A survey drone's wings slide on to a joiner tube. This part keeps them from sliding off again. Two are used per drone, 120 a year, and either one must hold a wing alone.

Measure y from the pod's centre plane. The tie is pushed in from the right through a slot in the pod, 13.3 wide and 6.3 high, and glued. The wing roots meet the pod at y ±86. On the right the slot widens to 17.3 from y 80 outward; that step is there to place the tie. Each wing has a pocket 20 deep, 14.6 wide and 6.3 high for the tie's end. One M3 lock screw enters from above at y ±97 and is undone at every transport.

A wing with its boom weighs about 2 kg. A 3.4 g sideways jolt and the leaning rotors pull outward with 73 N.

Repeated screwing and a steady pull suggest one straight bar with metal threads. I print it in PETG, lying flat, so the pull runs along the layers and never across them.

The bar is 210 x 13 x 6 mm and slips through the slot with 0.3 mm to spare. It enters each wing by 19 mm, 1 mm short of the pocket's floor, so the wing root seats on the pod and not on the tie. Chamfered corners help the wing find it.

A shoulder 17 mm wide stops at the step at y 80. It places both screw holes without a jig while the glue sets.

The holes are 4 mm, for heat-set M3 inserts. Beside them 9 x 6 = 54 mm² remains, so 73 N on one tie gives 1.4 MPa. The size comes from the inserts and the slot, and strength is ample.

The model, in build123d:

```python
"""Wing tie. Runs through the pod until its shoulder seats in the right stub; a lock screw of each wing enters its ends."""

from build123d import *

M3_INSERT = 4
ROOT_Y = 86
LOCK_Y = 97
TIE_W = 13
TIE_T = 6
TIE_END = 105
TIE_SHOULDER = (17, 6)

with BuildPart() as tie:
    Box(TIE_W, 2 * TIE_END, TIE_T)
    chamfer(tie.edges().filter_by(Axis.Z), 2)
    with Locations((0, ROOT_Y - TIE_SHOULDER[1], 0)):
        Box(TIE_SHOULDER[0], TIE_SHOULDER[1] - 0.5, TIE_T, align=(Align.CENTER, Align.MIN, Align.CENTER))
    with GridLocations(0, 2 * LOCK_Y, 1, 2):
        Hole(M3_INSERT / 2)

result = tie.part
```
